Two of these plates, 22 mm apart, form the hub of a hexacopter frame and hold its six arms; 6,000 are needed a year for outdoor use. From the centre, with x along the fixed arms and every point repeated in all four quarters, each plate takes 3.74 mm pivot shoulders at (21, 36.4), M2.5 screws for arm clips at (33.3, 77.8), (25.6, 82.3), (87.4, 29.3) and (87.8, 20.3) and for arm clamps at (42.5, 11) and (95, 11), and M3 screws at (70, 0); the lower plate also takes M2.5 screws for rail hangers at (23, 89) and (37, 89) and for board spacers at (23, 21), and the upper one M3 screws at (41, 20). Each folding arm loads the pair with 81 N at its pivot and 94 N the opposite way at the clip that holds it open, screwed at (33.3, 77.8) and (25.6, 82.3), and leads and straps must pass through the hub.

The upper and lower plates need different holes, but one plate with all of them saves a second drawing and spare part. It is symmetric, so it can't be fitted the wrong way round.

It is routed from 1.6 mm phenolic laminate. The outline is 198 mm each way, which leaves 2.65 mm of laminate outside the clamp holes at 95 mm, about one hole diameter. Screw holes are 2.7 and 3.2 mm. The pivot holes are 3.8 mm, giving the shoulders 0.06 mm of play.

Material between the load points is cut away: a central window, one at each end, four at the sides and four small slots along the fixed arms. They save mass and let leads and straps through. Their corners have a 1.3 mm radius, which a small cutter can follow and which avoids sharp notches. The remaining webs carry the arm loads in bending, and should be load tested.

The model, in FreeCAD:

```python
"""Centre plate."""

import math
import FreeCAD as App
import Part
from FreeCAD import Vector

SHEET = 1.6
FOLD_ANGLES = (60, 120, 240, 300)
PIVOT_R = 42
ARM_FOLD = 57.5  # just short of parallel, so that the motor mounts pass each other
OPEN_CLIP = 42
PARK_CLIP = 66
RAIL_X = 30
RING_Y = 89
CLAMP_X = (42.5, 95)  # the outer clamp's holes keep one diameter of laminate to the rim
POST_X = 70
STANDOFF_AT = (41, 20)
SPACER_AT = (23, 21)
M25_CLEAR = 2.7
M3_CLEAR = 3.2
PIVOT_HOLE = 3.8
CORNER_R = 1.3
PLATE_RIM = [(99, 30), (96, 31.5), (76.5, 63), (76.5, 66), (45.5, 82), (45.5, 96), (44.5, 98), (42.5, 99), (23, 99), (19.5, 93.5)]
PLATE_CENTRE = [(34, 11), (30, 16.5), (21.5, 16.5), (19, 18.5), (19, 28.5), (15, 33), (9, 33), (7, 31)]
PLATE_END_WINDOW = [(16.5, 51), (25.5, 65.5), (19.5, 76), (12, 76), (10, 73.5)]
PLATE_SIDE_WINDOW = [(51, 14), (75, 14), (79, 22), (63.5, 45), (64.5, 48), (60.5, 54), (48.5, 55), (37.5, 36), (44.5, 25), (46, 19.5)]
PLATE_SLOT = [(9.5, 2.5), (7.5, 3), (6, 5)]
PLATE_SLOT_X = (56.5, 83.5)
PLATE_SPARE_HOLES = [(15.5, 88.5), (20.5, 50.5), (74.5, 56.5), (82, 44), (90.5, 34)]
CLIP_SCREWS = (10, 19)
CLAMP_SCREW_Y = 11
RING_SCREW_X = 7
QUARTERS = ((1, 1), (-1, 1), (-1, -1), (1, -1))


def about_x(half):
    return half + [(x, -y) for x, y in reversed(half)]


def about_y(half):
    return half + [(-x, y) for x, y in reversed(half)]


def about_both(quarter):
    return about_x(about_y(quarter))


def four(*points):
    return [(sx * x, sy * y) for x, y in points for sx, sy in QUARTERS]


def outline(points, radius):
    """A polygon with rounded corners."""
    corners = [Vector(x, y, 0) for x, y in points]
    arcs = []
    for before, corner, after in zip(corners[-1:] + corners[:-1], corners, corners[1:] + corners[:1]):
        u = (before - corner).normalize()
        v = (after - corner).normalize()
        half = u.getAngle(v) / 2
        setback = radius / math.tan(half)
        middle = corner + (u + v).normalize() * (radius / math.sin(half) - radius)
        arcs.append((corner + u * setback, middle, corner + v * setback))
    edges = []
    for arc, following in zip(arcs, arcs[1:] + arcs[:1]):
        edges.append(Part.Arc(*arc).toShape())
        edges.append(Part.LineSegment(arc[2], following[0]).toShape())
    return Part.Face(Part.Wire(edges))


def arm_frame(angle):
    flip = 0 if math.tan(math.radians(angle)) > 0 else 180
    turn = App.Placement(Vector(0, 0, 0), App.Rotation(Vector(0, 0, 1), angle))
    return turn * App.Placement(Vector(PIVOT_R, 0, 0), App.Rotation(Vector(1, 0, 0), flip))


def park_clip(frame):
    fold = App.Placement(Vector(0, 0, 0), App.Rotation(Vector(0, 0, 1), -ARM_FOLD))
    return frame * fold * App.Placement(Vector(PARK_CLIP, 0, 0), App.Rotation(Vector(1, 0, 0), 180))


def clip_screws(clip):
    return [clip.multVec(Vector(0, y, 0)) for y in CLIP_SCREWS]


def holes(diameter, points):
    return [Part.makeCylinder(diameter / 2, SHEET, Vector(x, y, 0)) for x, y in points]


frame = arm_frame(FOLD_ANGLES[0])
open_clip = frame * App.Placement(Vector(OPEN_CLIP, 0, 0), App.Rotation())
clips = [(p.x, p.y) for clip in (open_clip, park_clip(frame)) for p in clip_screws(clip)]
rings = [(RAIL_X + s * RING_SCREW_X, RING_Y) for s in (-1, 1)]

windows = [outline(about_both(PLATE_CENTRE), CORNER_R)]
for s in (1, -1):
    windows.append(outline([(x, s * y) for x, y in about_y(PLATE_END_WINDOW)], CORNER_R))
for sx, sy in QUARTERS:
    windows.append(outline([(sx * x, sy * y) for x, y in PLATE_SIDE_WINDOW], CORNER_R))
slot = outline(about_both(PLATE_SLOT), CORNER_R)
windows += [slot.translated(Vector(s * x, 0, 0)) for x in PLATE_SLOT_X for s in (-1, 1)]

cuts = [window.extrude(Vector(0, 0, SHEET)) for window in windows]
cuts += holes(M25_CLEAR, four(*clips, *rings, SPACER_AT, *[(x, CLAMP_SCREW_Y) for x in CLAMP_X], *PLATE_SPARE_HOLES))
cuts += holes(M3_CLEAR, four(STANDOFF_AT) + [(POST_X, 0), (-POST_X, 0)])
cuts += holes(PIVOT_HOLE, four((frame.Base.x, frame.Base.y)))

plate = outline(about_both(PLATE_RIM), CORNER_R).extrude(Vector(0, 0, SHEET))
result = plate.cut(cuts)
Part.show(result)
```
